Design the turning ring of a dive watch, 1,500 a year. Wet, gloved fingers turn it with up to 0.12 N m in 60 steps, counterclockwise only. Heights are from the case's top face.

- Runs on a collar 29.94 across and 1.75 high, with a small lathe radius at its foot.
- Four retainers, 5.5 wide, have flat inner faces 18.8 from the axis. Their lips span heights 0.65 to 1.2 and reach in to 18.1. One may take 31 N when the ring is pried.
- Three spring tongues rise from below at radius 15.3 to 16.1, 120° apart. Their tips point counterclockwise and reach height 0.40.
- Carries a glued scale ring, 34.8 outside, 28 inside, 0.6 thick, protected at its edge.
- Carries a 29.8 × 0.6 O-ring that drags on the collar, squeezed 15 to 20%.

Keep below the glass at 2.7 and within 40 mm diameter. Sand and sea water.

Everything hangs on one turned section in 316. Underside, rim and bore are cut together so that they run true; ratchet and grip are milled, and the top is turned last.

The bore is 30, with a 0.2 chamfer to clear the radius at the collar's foot. A flange of radius 18.7, from 0.05 to 0.6, runs under the lips with 0.1 of end play in all. At 31 N it bends with 31 × 0.7/0.277 = 78 MPa. The neck is cut back to radius 18, and the grip starts at 1.3, above the lips.

Sixty gaps, 0.35 deep, take the tongues. Each has a steep face that stops clockwise turning and a 45° ramp that lets the ring advance.

The grip has radius 19.3, where 0.12 N m is 6 N, and 60 notches 0.4 deep. A 35 mm recess, 0.65 deep, leaves the scale just below the rim. The O-ring's groove leaves 0.5 to the collar: 17% squeeze.

The part in CadQuery (millimetres):

```python
"""Bezel."""

import cadquery as cq

BEZEL_R, BEZEL_Z, BEZEL_TOP, BEZEL_BORE = 19.3, 0.05, 2.5, 30
BORE_CHAMFER = 0.2  # it clears the radius at the foot of the case's collar
FLANGE_R, FLANGE_TOP, NECK_R, GRIP_Z, GRIP_TOP = 18.7, 0.6, 18, 1.3, 1.85
CLICKS = 60
NOTCH_D = 1.5
NOTCH_DEPTH = 0.4
RECESS_D, RECESS_Z, RECESS_RIM = 35, 1.85, 0.25
DRAG_D = 30.94
DRAG_Z = 0.8
DRAG_W = 0.7
GAP_W, GAP_DEPTH, GAP_R = 1, 0.35, 16.3  # ratchet gaps: a steep face, a floor and a 45 degree ramp


bore, drag = BEZEL_BORE / 2, DRAG_D / 2
ramp_w = 2 * GAP_DEPTH + 0.06
gap = (  # its steep face lies along x
    cq.Workplane("XY", origin=(0, -GAP_W / 2, BEZEL_Z))
    .slot2D(2 + GAP_W, GAP_W)
    .extrude(GAP_DEPTH)
    .union(
        cq.Workplane("XY", origin=(0, 0.04 - GAP_W, BEZEL_Z))
        .slot2D(2 + ramp_w, ramp_w)
        .extrude(GAP_DEPTH, taper=45)
    )
)
notches = (
    cq.Workplane("XY")
    .polarArray(BEZEL_R - NOTCH_DEPTH + NOTCH_D / 2, 0, 360, CLICKS)
    .circle(NOTCH_D / 2)
    .extrude(BEZEL_TOP)
)
gaps = (
    cq.Workplane("XY")
    .polarArray(GAP_R - 1, 0, 360, CLICKS)
    .eachpoint(lambda loc: gap.val().moved(loc))
)
bezel = (
    cq.Workplane("XZ")
    .polyline([(bore, BEZEL_Z + BORE_CHAMFER), (bore + BORE_CHAMFER, BEZEL_Z), (FLANGE_R, BEZEL_Z), (FLANGE_R, FLANGE_TOP), (NECK_R, FLANGE_TOP), (NECK_R, GRIP_Z),
               (BEZEL_R, GRIP_Z), (BEZEL_R, GRIP_TOP), (RECESS_D / 2 + RECESS_RIM, BEZEL_TOP), (RECESS_D / 2, BEZEL_TOP),
               (RECESS_D / 2, RECESS_Z), (bore, RECESS_Z), (bore, DRAG_Z + DRAG_W), (drag, DRAG_Z + DRAG_W), (drag, DRAG_Z), (bore, DRAG_Z)])
    .close()
    .revolve(360, (0, 0, 0), (0, 1, 0))
    .cut(notches)
    .cut(gaps)
)

result = bezel
```
